The forearm of a small robot joins an elbow to a wrist, whose shoulders face each other 170 mm apart on one axis. Each has a spigot, 48.96 mm in diameter (h8) and 11.5 long, with a 41.5 mm bore for leads. Six M3 threads stand round it, 6 mm from the shoulder. A 3 mm pin, midway between two of them, 3.5 mm from the shoulder and 2.3 proud, sets the angle; the two pins point to opposite sides. The necks beyond are 55 mm across, and the arm should look like one smooth limb. A rubber sleeve, 11.5 mm wide, covers each joint. In a collision the wrist end meets 242 N sideways, 209 mm from the elbow's shoulder. 150 a year.

Both necks are 55 mm across, so I start from drawn aluminium tube of that diameter and get the smooth limb without shaping it. A casting would need a core and still two bored ends.

Each end is bored on the lathe to 49 mm, 12 deep: the spigot enters fully and the tube's face, not its bottom, meets the shoulder. Between the sockets the bore is 48, wider than the spigots' own, so the tube takes no room from the leads.

The wall is 3 mm at the sockets. There 242 N bends the tube with about 50 N m, 8 MPa before the screw holes, so strength is ample. The wall is needed for the six countersunk M3 heads, which sink just below the surface.

A slot 3.05 wide and 5.5 long in each mouth, on opposite sides, takes the pin. It cuts right through the wall, which is simple to mill, and the sleeve hides it together with the screws.

The part in FreeCAD (millimetres):

```python
"""Forearm tube."""

import FreeCAD as App
import Part
from FreeCAD import Vector

FOREARM = 260
CUP_DEPTH = 12
RADIAL_AT = 6
RADIALS = 6
LEAD_IN = 0.5
KEY_SLOT = (3.05, 5.5)
CUP_D, SPIGOT, SCREW = 55, 49, 3
WRIST_SHOULDER, ELBOW_SHOULDER = 39, 51
FOREARM_TUBE_L = FOREARM - ELBOW_SHOULDER - WRIST_SHOULDER
CLEAR = {3: 3.4}
SUNK_HEAD = {3: 6.72}


def radial(d, z, count=RADIALS):
    """Places round a cylinder, looking outward."""
    outward = App.Placement(Vector(d / 2, 0, z), App.Rotation(Vector(0, 1, 0), 90))
    return [App.Placement(Vector(), App.Rotation(Vector(0, 0, 1), 360 * k / count)) * outward for k in range(count)]


def revolved(*corners):
    """A round piece, from the corners (diameter, z) of its half section."""
    points = [Vector(d / 2, 0, z) for d, z in corners]
    face = Part.Face(Part.makePolygon(points + points[:1]))
    return face.revolve(Vector(0, 0, 0), Vector(0, 0, 1), 360)


def key_slot(spigot, *mouths):
    """The slot for the spigot's pin in the mouth of each socket."""
    slot = Part.makeBox(KEY_SLOT[0], 8, KEY_SLOT[1], Vector(-KEY_SLOT[0] / 2, spigot / 2 - 2, 0))
    return [slot.transformed(mouth.toMatrix()) for mouth in mouths]


def radial_screws(d, z):
    """The countersunk heads lie just under the round face."""
    return radial(d - 0.8, z)


def socket_holes(d, spigot, screw, *heights):
    hole, sink, depth = CLEAR[screw], SUNK_HEAD[screw], (d - spigot) / 2 + 0.5
    tool = revolved((0, 1), (sink + 2, 1), (hole, (hole - sink) / 2), (hole, -depth), (0, -depth))
    return [tool.transformed(place.toMatrix()) for z in heights for place in radial_screws(d, z)]


def link_profile(d, spigot, length):
    """A tube with a socket bored in each end."""
    socket = [(spigot - 1, CUP_DEPTH + 0.5), (spigot, CUP_DEPTH), (spigot, LEAD_IN), (spigot + 2 * LEAD_IN, 0), (d, 0)]
    return socket + [(d, length - z) for d, z in socket[::-1]]


def link_mouths(length):
    return [App.Placement(), App.Placement(Vector(0, 0, length), App.Rotation(Vector(1, 0, 0), 180))]


length = FOREARM_TUBE_L

piece = revolved(*link_profile(CUP_D, SPIGOT, length))
piece = piece.cut(key_slot(SPIGOT, *link_mouths(length)))
piece = piece.cut(socket_holes(CUP_D, SPIGOT, SCREW, RADIAL_AT, length - RADIAL_AT))

result = piece
Part.show(result)
```
